Two rails locate each removable battery pack on a drone's sheet-metal floor. The pack weighs 3.9 kg, measures 178 mm along the rail, 152 mm across and 68 mm high, and is lowered in from above by hand. From the middle of the pack's side, at floor level: a wall flange, 0.76 mm thick, lies on the floor from 7 mm outboard; the bay is open for 93 mm one way along the rail and 96 mm the other; and two straps, 20 mm wide and 1.2 mm thick, pass round pack and rails at 52 mm either way. The floor is 0.91 mm thick and can be reached from below. If the aircraft is carried on end, the two rails share the pack's 38 N. We need 120 rails a year.

The pack has to drop in easily and then stay put in both directions, so one piece does both jobs. A fence 2.5 mm thick and 10 mm high runs along the side, and a 2 mm stop turns inward at each end. The pack has 1.5 mm of play all round, and the upper inner edges are chamfered by 1 mm to guide it. The chamfer runs on across the four bosses: left square, each would fill it again over a width of 4.6 mm, and the pack's straight side would meet their tops first.

Carried on end, each rail takes 19 N. At the tip of a stop 11.5 mm long that gives 219 N·mm, or 33 MPa in a section 2 x 10 mm. PA12 bears that, and printing it needs no mould.

Four bosses of 6.4 mm take tapping screws from below, one on either side of each strap. The straps pass through openings 22 mm wide and 2 mm high under the fence. The bosses are notched by about 1 mm where the wall's flange lies, so the rail sits flat. Overall it is 185 mm long, which just fits the bay.

The part in build123d (millimetres):

```python
"""Battery rail. A fence beside the pack, with a stop at each end; the straps pass under it. y = 0 is the pack's side."""

from build123d import *

TAPPING_PILOT = 2.3
BOSS_D = 6.4
PRINT_PLAY = 0.3
WALL_T = 0.76
WALL_Y = 94
FLANGE = 11
PACK = (178, 152, 68)
PACK_PLAY = 1.5
RAIL_T, RAIL_H, RAIL_STOP, RAIL_BOSS_X = 2.5, 10, (2, 14), 15  # fence; end stop; a screw on each side of a strap
STRAP_X = 52
STRAP_W = 20
STRAP_ROOM = 2
ON = (Align.CENTER, Align.CENTER, Align.MIN)
RAIL_SCREWS = [(i * STRAP_X + k * RAIL_BOSS_X, PACK_PLAY + BOSS_D / 2) for i in (-1, 1) for k in (-1, 1)]

half, (stop_t, stop_l) = PACK[0] / 2 + PACK_PLAY, RAIL_STOP
with BuildPart() as rail:
    with Locations((0, PACK_PLAY + RAIL_T)):
        Box(2 * (half + stop_t), stop_l, RAIL_H, align=(Align.CENTER, Align.MAX, Align.MIN))
    with Locations((0, PACK_PLAY)):
        Box(2 * half, stop_l, RAIL_H, align=(Align.CENTER, Align.MAX, Align.MIN), mode=Mode.SUBTRACT)
    with Locations(*RAIL_SCREWS):
        Cylinder(BOSS_D / 2, RAIL_H, align=ON)
        Cylinder(TAPPING_PILOT / 2, RAIL_H, align=ON, mode=Mode.SUBTRACT)
    # after the bosses, so that it runs across them too
    chamfer([e for e in rail.edges().group_by(Axis.Z)[-1] if abs(e.center().X) < half + 0.1 and e.center().Y < PACK_PLAY + 0.1], 1)
    with Locations((-STRAP_X, PACK_PLAY), (STRAP_X, PACK_PLAY)):
        Box(STRAP_W + STRAP_ROOM, 2 * RAIL_T, STRAP_ROOM, align=ON, mode=Mode.SUBTRACT)
    with Locations((0, WALL_Y - FLANGE - PRINT_PLAY - PACK[1] / 2)):  # room for the wall's flange
        Box(PACK[0], BOSS_D, WALL_T + PRINT_PLAY, align=(Align.CENTER, Align.MIN, Align.MIN), mode=Mode.SUBTRACT)

result = rail.part
```
